On a tripod's centre tube, 28 mm in diameter, a slider moves up and down as the legs spread. Your part lets the user fix it at any height.

Heights are from the top face of the slider's neck. The neck has a 28.3 mm bore, and on its face stands one key, 1.5 mm wide and 2 mm high, between 14.2 and 15.3 mm radius. A hand nut screws down over the neck. Inside, the nut has a clear bore of 15.7 mm radius up to a height of 4 mm. From there a 12° cone narrows from 15.5 to 14.5 mm radius at 8.5 mm. Your part goes in the space between tube, neck and nut.

Tightened, it must hold the slider against 100 N downward. Slackened, it must let the tube slide without scratching its anodising. 30,000 a year.

A slit ring does both jobs: the nut's cone squeezes it onto the tube, and once the nut is backed off, only its own slight spring still holds it there. Acetal is springy and slides on anodised aluminium without marking it.

The ring is 7.5 mm high. Its lower 4 mm is nearly cylindrical, 15.5 mm in radius, and stands on the neck. Above that the outside follows the nut's 12° cone. The wall is 1.55 mm below and thins to 0.8 mm at the top. The bore is 27.92 mm, so the slack ring just touches the tube and needs hardly any closing before it grips.

The slit is 3 mm wide and straddles the 1.5 mm key, which stops the ring turning with the nut. The 1.5 mm left over lets the radius shrink by 1.5 / 2π = 0.24 mm, far more than the grip needs.

A downward load on the slider pulls the nut's cone further onto the ring, which helps. The 100 N still has to be tested.

CAD program (FreeCAD, mm):

```python
"""Collet."""

from math import radians, tan

import FreeCAD as App
import Part
from FreeCAD import Vector

RING_AT = 17
NECK_TOP = 26
RING_STEP = 13
COLLET_H = 7.5
COLLET_T = 1.55
COLLET_CONE = 12
COLLET_SLIT = 3
COLLET_LAND = RING_AT + RING_STEP - NECK_TOP
CENTRE_D = 28


def turned(*points):
    """A body of revolution from (radius, height) corners."""
    corners = [Vector(r, 0, z) for r, z in points]
    profile = Part.Face(Part.makePolygon(corners + corners[:1]))
    return profile.revolve(Vector(0, 0, 0), Vector(0, 0, 1), 360)


def collet_radius(z):
    """Outside of the collet's cone, which starts level with the step in the hand nut."""
    return CENTRE_D / 2 - 0.04 + COLLET_T - (z - COLLET_LAND) * tan(radians(COLLET_CONE))


# A slit wedge ring, which the hand nut's cone shuts on the centre tube
out = collet_radius(COLLET_LAND)
inside = out - COLLET_T
slit = Part.makeBox(6, COLLET_SLIT, COLLET_H, Vector(-CENTRE_D / 2 - 3, -COLLET_SLIT / 2, 0))

result = turned(
    (inside, 0),
    (out + 0.04, 0),
    (out, COLLET_LAND),
    (collet_radius(COLLET_H), COLLET_H),
    (inside, COLLET_H),
).cut(slit)
Part.show(result)
```
